- Shades and shelters a mower's keypad and display, and gives access to them.
- Datum: the hinge line. The keypad's console is 116 mm wide, from 12 mm ahead to 100 mm behind, with keys up to 20.5 mm below the datum. Beside it the mower's top is level with the console at the datum, then falls away: it is 25.5 mm below the datum at 56 mm behind, and 33.5 mm below at 88 mm behind.
- Hinge seats: 5.4 mm across, centred 45.2 mm either side of the middle, with room for pins out to 48 mm.
- The panel ahead ends 9 mm behind the datum. In the middle, over 80 mm, it is cut back to 11 mm ahead, where its edge lies 1 mm below the datum.
- Flush with that panel: 120 mm wide on top, crown 9.5 mm up.
- Rest: a 6 mm magnet 91 mm behind, 18.5 mm below.
- The body's outer cover moves, so stay within 120 mm behind.
- Must stay open by itself on a 35% slope. Rain and sun.
- One per mower, 20,000 a year.

Here the hinge sits high, just under the top skin, so the lid needs a front that can roll past the panel. A tab 78 mm wide reaches over the hinge line and is rounded to 10 mm about it, which keeps the gap to the panel nearly constant.

Pins of 5 mm point outward from lugs at the tab's edges. The lid opens by 121°, until it comes down on the panel just ahead of the hinge. Shut, its centre of mass lies about 4 mm below the hinge and 62 mm behind it, by my estimate, so opened it is some 27° past upright. A 35% slope is 19°, so the lid should stay open; this needs a trial.

In front the skirt ends at the console's top, at the rear 32 mm below the hinge, against slanting rain. A 32 mm notch in its rear end takes a finger. A boss with a 6 × 3 mm magnet rests on the one below.

The piece is moulded in dark polycarbonate, 2.5 mm thick, for toughness. The grade must be UV-stabilised, as sun turns plain polycarbonate yellow and brittle.

CAD program (CadQuery, mm):

```python
"""Rear lid.

The nose points to -y. The origin is on the floor under the middle of the rear axle; the hinge line lies 18 mm ahead of it and 244.5 mm up.
The spine is the ridge along the mower's top, and this lid is its rear end.
"""

import math
import cadquery as cq

DRAFT = 0.7  # bosses, ribs and bores
WALL_DRAFT, LEAST_DRAFT = 1.5, 0.6
SIDES = (-1, 1)
DECK_TOP = 222
SPINE_WALL = 2.5
SPINE = [(-362, 48, 165, 37, 175, 177), (-306, 60, 181, 47, 200, 203), (-260, 66, 197, 54, 217, 222), (-195, 70, 213, 58, 233, 239), (-128, 72, 222, 60, 241, 248),
         (-65, 73, 228, 60, 245, 252), (-10, 73, 230, 60, 247, 254), (45, 71, 229, 58, 246, 252), (100, 67, 224, 54, 240, 245)]
FRAME_Y = (-124, -9)
REAR_LID_END = [(94, 190), (93, 222), (78, 248)]
REAR_LID_SKIRT = [(FRAME_Y[1] - 3, DECK_TOP + 0.6), (38, 220), (72, 212)]  # its lower edge follows the mower's top down beside the console
GAP = 0.8
REAR_HINGE = (-18, 244.5)
TRUNNION_D = 5
TRUNNION_L = 10
TAB_HALF = 39
TAB_R = 10
CATCHES = [(0, -182, 220), (0, 73, 226)]
CATCH_POCKET = 3.2


def peg(d, z0, z1, at=(0, 0), draft=DRAFT):
    """A drafted round boss or core pin, d across at z0 and narrowing toward z1."""
    h = z1 - z0
    return cq.Solid.makeCone(d / 2, d / 2 - h * math.tan(math.radians(draft)), h, cq.Vector(*at[:2], z0), cq.Vector(0, 0, 1))


def grown(outline, by):
    """An anticlockwise outline moved outward."""
    points, out = [cq.Vector(*p) for p in outline], []
    for a, b, c in zip(points[-1:] + points, points, points[1:] + points[:1]):
        m, n = ((q - p).normalized().cross(cq.Vector(0, 0, 1)) for p, q in ((a, b), (b, c)))
        out.append((b + (m + n) * (by / (1 + m.dot(n)))).toTuple()[:2])
    return out


def rib(x, y0, y1, t, z0, z1, draft=DRAFT):
    """A drafted rib along y, t thick at z0."""
    h = z1 - z0
    shrink = 2 * h * math.tan(math.radians(draft))
    return (
        cq.Workplane("XY", origin=(x, (y0 + y1) / 2, z0))
        .rect(t, y1 - y0)
        .workplane(offset=h)
        .rect(t - shrink, y1 - y0 - shrink)
        .loft(ruled=True)
    )


def polar(r, angle):
    return r * math.cos(math.radians(angle)), r * math.sin(math.radians(angle))


def trunnion(y, z, x0, x1, d=TRUNNION_D):
    return cq.Workplane("YZ", origin=(x0, y, z)).circle(d / 2).extrude(x1 - x0)


def spine_body(depth):
    """The whole spine, depth under the outside."""
    sections = []
    for k, (y, x_low, z_low, x_top, z_top, crown) in enumerate(SPINE):
        a, b = SPINE[max(k - 1, 0)], SPINE[min(k + 1, len(SPINE) - 1)]
        drop = depth * math.hypot(1, (b[5] - a[5]) / (b[0] - a[0]))
        right = [(x_low - depth + (z_low - 140) * 0.035, 140 - depth), (x_low - depth, z_low - 0.3 * drop), (x_top - 0.65 * depth, z_top - 0.93 * drop)]
        left = [(-x, z) for x, z in right]
        section = (
            cq.Workplane("XZ", origin=(0, y, 0))
            .polyline(left[::-1] + right)
            .threePointArc((0, crown - drop), left[2])
            .close()
        )
        sections.append(section.val())
    return cq.Workplane(obj=cq.Solid.makeLoft(sections))


def catch_boss(at, body):
    """The boss on which a lid rests, with its magnet's pocket."""
    z = at[2]
    return (
        body.intersect(cq.Workplane(obj=peg(9.4, z, 260, at, -DRAFT)))
        .cut(cq.Workplane(obj=peg(6.3, z, z + CATCH_POCKET, at, LEAST_DRAFT)))
        .cut(cq.Workplane(obj=peg(5.4, z + CATCH_POCKET, z + 18, at)))
    )


def rear_lid_body(depth):
    """The spine's end; its front is rounded about the hinge."""
    r = TAB_R - depth
    (y1, z1), (y2, z2) = REAR_LID_END[1:]
    high = (y1 + (y2 - y1) * (280 - z1) / (z2 - z1), 280)
    end = grown([(0, REAR_LID_END[0][1]), *REAR_LID_END[:2], high, (0, high[1])], -depth)[-2:0:-1]
    front = [(REAR_HINGE[0] + p[0], REAR_HINGE[1] + p[1]) for p in (polar(r, angle) for angle in (178, 150, 120))]
    along = polar(45, 30)
    side_view = (
        cq.Workplane("YZ")
        .moveTo(*front[0])
        .threePointArc(front[1], front[2])
        .polyline(
            [(front[2][0] + along[0], front[2][1] + along[1]), *end, (front[0][0] - 1.5, end[-1][1])],
            includeCurrent=True,
        )
        .close()
        .extrude(100, both=True)
    )
    return spine_body(depth).intersect(side_view)


def under_tab():
    return (
        cq.Workplane("XY")
        .box(180, 24.5, REAR_HINGE[1] - 200, centered=(True, False, False))
        .translate((0, REAR_HINGE[0] - 30, 200))
    )


def under_rear_lid():
    """All that lies under the lid's lower edge, with the finger notch in its end."""
    front, middle, (rear, low) = REAR_LID_SKIRT
    room = (
        cq.Workplane("YZ")
        .moveTo(*front)
        .threePointArc(middle, (rear, low))
        .polyline([(200, low), (200, 100), (-100, 100), (-100, front[1])], includeCurrent=True)
        .close()
        .extrude(200, both=True)
    )
    notch = (
        cq.Workplane("XY", origin=(0, REAR_LID_END[0][0] - 1, low - 1))
        .rect(32, 16)
        .extrude(13, taper=WALL_DRAFT)
    )
    return room.union(notch)


y, z = REAR_HINGE
half = [(TAB_HALF, y - 2 * TAB_R), (TAB_HALF, FRAME_Y[1] + 2 * GAP), (90, FRAME_Y[1] + 2 * GAP), (90, 110)]
plan = half + [(-px, py) for px, py in reversed(half)]
within = rear_lid_body(1)

lid = rear_lid_body(0).cut(rear_lid_body(SPINE_WALL))
# hinge lugs and trunnions
for s in SIDES:
    lid = lid.union(rib(s * (TAB_HALF - 1), y - 4, y + 9, 3.2, z - 4, 260, -DRAFT).intersect(within))
lid = lid.union(catch_boss(CATCHES[1], within))
lid = lid.cut(under_rear_lid()).cut(under_tab())
lid = lid.intersect(cq.Workplane("XY", origin=(0, 0, 130)).polyline(plan).close().extrude(145))
for s in SIDES:
    lid = lid.union(trunnion(y, z, s * (TAB_HALF - 1), s * (TAB_HALF + TRUNNION_L - 1.5)))

result = lid
```
